Please design half of the square post that holds a long-reach robot above its pedestal's lower body. Two of them, half a turn apart, close the post; 120 a year are needed.

Measured from the post's axis and the top of the diaphragm it stands on:
- The diaphragm is steel, 440 mm square, and the post's outside is flush with it.
- A steel top plate, 530 mm square, rests on the post at a height of 630 mm.
- Steel rails for cabinets are fixed upright to two adjoining outer faces, and need flat ground up to 190 mm from each face's middle.

The robot presses on the post with up to about 10 kN, hard starts included. From any direction it adds 8.6 kN m with its arm level, when the post may move the tool, 3.1 m out, by 0.3 mm at most, and 14 kN m with its arm upright. Surroundings: wet, with water-based overspray.

The limit is tilt: 0.3 mm at 3.1 m is about 0.1 mrad. A 440 mm square with 8 mm walls has I = 4.3 x 10⁸ mm⁴. Under 8.6 kN m over 630 mm it tilts by 0.06 mrad, which moves the tool by 0.2 mm. The stress is highest when the 14 kN m act along a diagonal, with the corners 311 mm from the axis: 10 N/mm², to which the 10 kN add 0.7. Weldable S235 is enough.

Each half is an L, laser-cut and folded once, which leaves the post two corner seams instead of four. One leg is 440 mm wide outside and the other 432. The short leg ends against the inner face of the next half's long leg, so one part serves both places.

The fold has a 12 mm inside and a 20 mm outside radius. The faces stay flat to 200 mm from the middle, 10 mm beyond the rails. The long leg's free edge forms the post's outer corner, and is broken by 0.5 mm for the paint.

The model, in FreeCAD:

```python
"""Column half."""

import math

import FreeCAD as App
import Part
from FreeCAD import Vector

PEDESTAL_H = 1480
EDGE_BREAK = 0.5  # on the cut edges of pieces too large to tumble: plates get it from a grinder, milled faces from a chamfer mill
COLUMN_SIDE = 440
PEDESTAL_WALL = 8
PEDESTAL_BEND = 12
KNEE_Z = 810
DIAPHRAGM_T = 10
TOP_T = 30
COLUMN_H = PEDESTAL_H - TOP_T - KNEE_Z - DIAPHRAGM_T


def column_half_blank():
    half = COLUMN_SIDE / 2
    inner = half - PEDESTAL_WALL
    outer_radius = PEDESTAL_BEND + PEDESTAL_WALL
    c = half - outer_radius  # the bend's centre is at (c, -c)
    d = math.sqrt(0.5)

    profile = Part.Wire([
        Part.makeLine(Vector(-half, -half, 0), Vector(c, -half, 0)),
        Part.Arc(
            Vector(c, -half, 0),
            Vector(c + outer_radius * d, -c - outer_radius * d, 0),
            Vector(half, -c, 0),
        ).toShape(),
        Part.makeLine(Vector(half, -c, 0), Vector(half, inner, 0)),
        Part.makeLine(Vector(half, inner, 0), Vector(inner, inner, 0)),
        Part.makeLine(Vector(inner, inner, 0), Vector(inner, -c, 0)),
        Part.Arc(
            Vector(inner, -c, 0),
            Vector(c + PEDESTAL_BEND * d, -c - PEDESTAL_BEND * d, 0),
            Vector(c, -inner, 0),
        ).toShape(),
        Part.makeLine(Vector(c, -inner, 0), Vector(-half, -inner, 0)),
        Part.makeLine(Vector(-half, -inner, 0), Vector(-half, -half, 0)),
    ])
    return Part.Face(profile).extrude(Vector(0, 0, COLUMN_H))


blank = column_half_blank()
corner = Vector(-COLUMN_SIDE / 2, -COLUMN_SIDE / 2, COLUMN_H / 2)
edges = [e for e in blank.Edges if e.CenterOfMass.distanceToPoint(corner) < 0.01]
result = blank.makeChamfer(EDGE_BREAK, edges)  # the column's outer corner

Part.show(result)
```
